A capacitive scale on a moving steel slide is read by a circuit board beside it. The slide has to be earthed to the board, or it picks up noise from the hand. Design the contact that does this.

- The board is 1 mm thick. Its back lies 1.2 mm from the slide's bare face.
- A plated hole, 1.3 mm in diameter, connects to earth.
- The slide moves 61 mm lengthwise, both ways. Only a 2 mm high band of it is bare, between the scale and the slide's upper edge. The hole's centre is level with a line 1.35 mm above the scale.
- A bearing stands 10.3 mm from the hole's centre, along the slide.
- The scale must not be touched, and the drag should be small beside the 5 N allowed for moving the slide.
- Indoors, at room temperature.
- 2,000 a year.

A leaf spring fits a gap of only 1.2 mm and keeps touching while the slide passes. It is cut from 0.2 mm phosphor bronze strip, which springs, conducts and solders well, then formed and nickel plated.

The leaf is 1.2 mm wide, so on its line it stays 0.75 mm clear of the scale. From a flat foot it rises at 10° for 5.8 mm to the slide. There it bends back by 25°, so that a rounded crest rubs and the tip points away from the steel in both directions of travel. The tip ends about 0.9 mm short of the bearing.

The first bend is formed 4° steeper than it sits, which makes 0.4 mm of deflection: 3 x 110,000 x 0.0008 x 0.4 / 5.8³ = 0.5 N. At a friction of 0.2 that is 0.1 N of drag.

A leg 0.8 mm wide goes through the board and stands 0.3 mm out for the solder.

The model, in build123d:

```python
"""Earth wiper. A foot on the board's back and a leaf that rubs the slide above the scale.

Drawn as it sits, not as it is formed. The origin is on the board's back, 0.55 mm from the hole's centre toward the bearing;
y runs on toward the bearing, and z toward the slide.
"""

from build123d import *

STRIP = 0.2
WIPER_W = 1.2
WIPER_LEGS = (2, 5.8, 1.2)
WIPER_BENDS = (10, -25)
LEG_W = 0.8
LEG_L = 1.3


def bent_strip(width, *points):
    with BuildPart() as strip:
        with BuildSketch(Plane.YZ):
            with BuildLine():
                FilletPolyline(*points, radius=3.5 * STRIP)
            trace(line_width=STRIP)
        extrude(amount=width / 2, both=True)
    return strip.part


def solder_leg():
    """From the end of a contact's foot down through the board."""
    return bent_strip(LEG_W, (-3.5 * STRIP, -LEG_L), (-3.5 * STRIP, STRIP / 2), (1, STRIP / 2))


width = WIPER_W
legs = WIPER_LEGS
bends = WIPER_BENDS

points, angle = [Vector(0, STRIP / 2)], 0
for leg, bend in zip(legs, (*bends, 0)):
    points.append(points[-1] + Vector(leg, 0).rotate(Axis.Z, angle))
    angle += bend
with BuildPart() as contact:
    add([bent_strip(width, *points), solder_leg()])

result = contact.part
```
